The hand of a bomb disposal robot is a milled box that holds two motors and a circuit board. It needs a lid that comes off for service and keeps out dust and water jets (IP65).

Measured from the wrist's axis, with x toward the gripper:

- The box's rim runs from x = -90 to 116 and is 114 mm wide, with 4 mm corners at the rear.
- At x = 116 the roll housing stands against the box. It is as wide as the rim and rises 3 mm above it.
- M3 threads lie in the rim at x = -85 and 110, at y = -50, 0 and 50. The long side walls are only 4 mm thick and have none.
- A foam seal, 2.8 mm wide and 2 mm thick, lies in the rim and is squeezed to 1.4 mm when the lid meets metal.
- The lid's outside may be knocked against walls and door frames.
- 40 a year, for use from -20 to 60 °C.

With screws only at the two ends, the lid itself must press the seal along 195 mm of each side. Stiffness therefore decides the thickness. I take 3.04 mm sheet in 5052. If the foam pushes back with 0.05 MPa, I estimate that the long edges lift by about 0.3 mm in the middle, half of the seal's 0.6 mm squeeze. That should still close, but it is the weak spot, and a test with water jets has to confirm it. Thinner sheet would lift more, with the cube of its thickness.

The lid is flat and laser-cut, 205.5 by 114 mm. It follows the box's own outline but for a small gap at the front, so no edge stands out to catch. The same thickness takes knocks without denting easily. Six 3.4 mm holes fit the M3 threads. It is painted, and needs no bending or machining.

The front edge ends at x = 115.5, 0.5 mm short of the roll housing. With no gap there, paint and the cutting tolerance could use up the 0.2 mm that the holes leave round the screws, and then the lid wouldn't go on.

The model, in build123d:

```python
"""Hand cover."""

from build123d import *

SHEET = 3.04
CLEAR = {3: 3.4, 4: 4.5, 5: 5.5, 6: 6.6, 8: 9, 10: 11, 16: 16.5}  # ISO 273, but 16.5 is the panel hole for M16 stems
HAND_W = 114
HAND_TAIL = 90
HAND_TOP = 116
FRONT_GAP = 0.5  # to the roll housing, for paint and the cutting tolerance
HAND_SCREWS = [(x, y) for x in (5 - HAND_TAIL, HAND_TOP - 6) for y in (-50, 0, 50)]


def spots(points, z=0, down=False):
    """Places on a level face, each with its z axis out of the metal."""
    return [Location((x, y, z), (180 * down, 0, 0)) for x, y in points]


def figure(points):
    """A polygon; a third number rounds that corner."""
    turn = sum(a[0] * b[1] - a[1] * b[0] for a, b in zip(points, [*points[1:], points[0]]))
    with BuildSketch(mode=Mode.PRIVATE) as shape:
        Polygon(*[p[:2] for p in (points if turn > 0 else points[::-1])], align=None)
        for x, y, r in (p for p in points if len(p) > 2):
            fillet(shape.vertices().sort_by_distance((x, y, 0))[0], r)
    return shape.sketch


def prism(points, z0, z1, plane=Plane.XY, mode=Mode.ADD):
    extrude(plane.offset(z0) * figure(points), z1 - z0, dir=plane.z_dir, mode=mode)


def drill(places, d, depth):
    with Locations(*places):
        Cylinder(d / 2, depth, align=(Align.CENTER, Align.CENTER, Align.MAX), mode=Mode.SUBTRACT)


COVER_OUTLINE = [(-HAND_TAIL, -HAND_W / 2, 4), (HAND_TOP - FRONT_GAP, -HAND_W / 2), (HAND_TOP - FRONT_GAP, HAND_W / 2), (-HAND_TAIL, HAND_W / 2, 4)]

with BuildPart() as cover:
    prism(COVER_OUTLINE, 0, SHEET)
    drill(spots(HAND_SCREWS, SHEET), CLEAR[3], SHEET)

result = cover.part
```
